The shoulder gear of a robot arm is driven by a small shaft, and its open end needs a cap that also holds that shaft's outer bearing. Heights are from the gear's flange face, outward positive.

- Gear: 45 mm pilot bore, 2.6 mm deep; four M3 threads on a 55 mm circle; an O-ring in the face, between 48 and 50.6 mm diameter.
- Bearing, with a rubbing seal on each side: 16 mm outside, 5 mm wide, from −2.5 to +2.5. The cap must stop it from moving outward, against about 80 N.
- A 12 mm pulley hub passes through to the bearing's inner ring. The pulley's wide part begins at 4.3.
- Grease inside, a dry belt outside.
- The shaft must run true to the gear.
- 1,000 a year.

The gear only runs well if the shaft is centred in it, so the spigot and the bearing seat must share one axis. I turn both in one chucking, from 6061 aluminium, and then drill the four screw holes.

The spigot fits the 45 mm bore with 0.01 mm of play, and the bearing has the same in its seat. The seat is 5 mm deep and reaches down through the spigot, which keeps the cap low: the flange is 3.5 mm thick and leaves 0.8 mm under the pulley.

A lip 1 mm thick closes the outer end of the seat. Its bore is 13.5 mm, so it holds only the bearing's outer ring and leaves 0.75 mm round the 12 mm hub.

The cap is 62 mm across. Its flat underside covers the O-ring, and the screws sit outside that ring, so no screw hole leads grease to the belt.

The part in CadQuery (millimetres):

```python
"""J2 input cap."""

import cadquery as cq

LEAD_IN = 0.5
SEAT_PLAY, PILOT_PLAY = 0.01, 0.01  # an outer ring in its H7 seat; the H7/h6 pilots that centre a gear
CLEARANCE = {2.5: 2.9, 3: 3.4, 4: 4.5, 5: 5.5, 6: 6.6}
GEAR2_PILOT, GEAR2_CAP = 45, 62
CAP_SPIGOT = 2.5
CAP_LIP = 1
B688_D, B688_WIDE = 16, 5
RING_LAND = 1.25
CAP_THICK = B688_WIDE - CAP_SPIGOT + CAP_LIP

r, pilot = GEAR2_CAP / 2, (GEAR2_PILOT - PILOT_PLAY) / 2
seat = (B688_D + SEAT_PLAY) / 2
lip = CAP_THICK - CAP_LIP

profile = [
    (pilot - LEAD_IN, -CAP_SPIGOT),
    (pilot, LEAD_IN - CAP_SPIGOT),
    (pilot, 0),
    (r, 0),
    (r, CAP_THICK),
    # The inside of an input cap, from its top down: the lip, and the seat of the 688 bearing.
    (seat - RING_LAND, CAP_THICK),
    (seat - RING_LAND, lip),
    (seat, lip),
    (seat, LEAD_IN - CAP_SPIGOT),
    (seat + LEAD_IN, -CAP_SPIGOT),
]

result = (
    cq.Workplane("XZ")
    .polyline(profile)
    .close()
    .revolve(360, (0, 0, 0), (0, 1, 0))
    # screws
    .faces(">Z")
    .workplane(origin=(0, 0, 0))
    .polarArray((GEAR2_CAP - 7) / 2, 0, 360, 4)
    .hole(CLEARANCE[3])
)
```
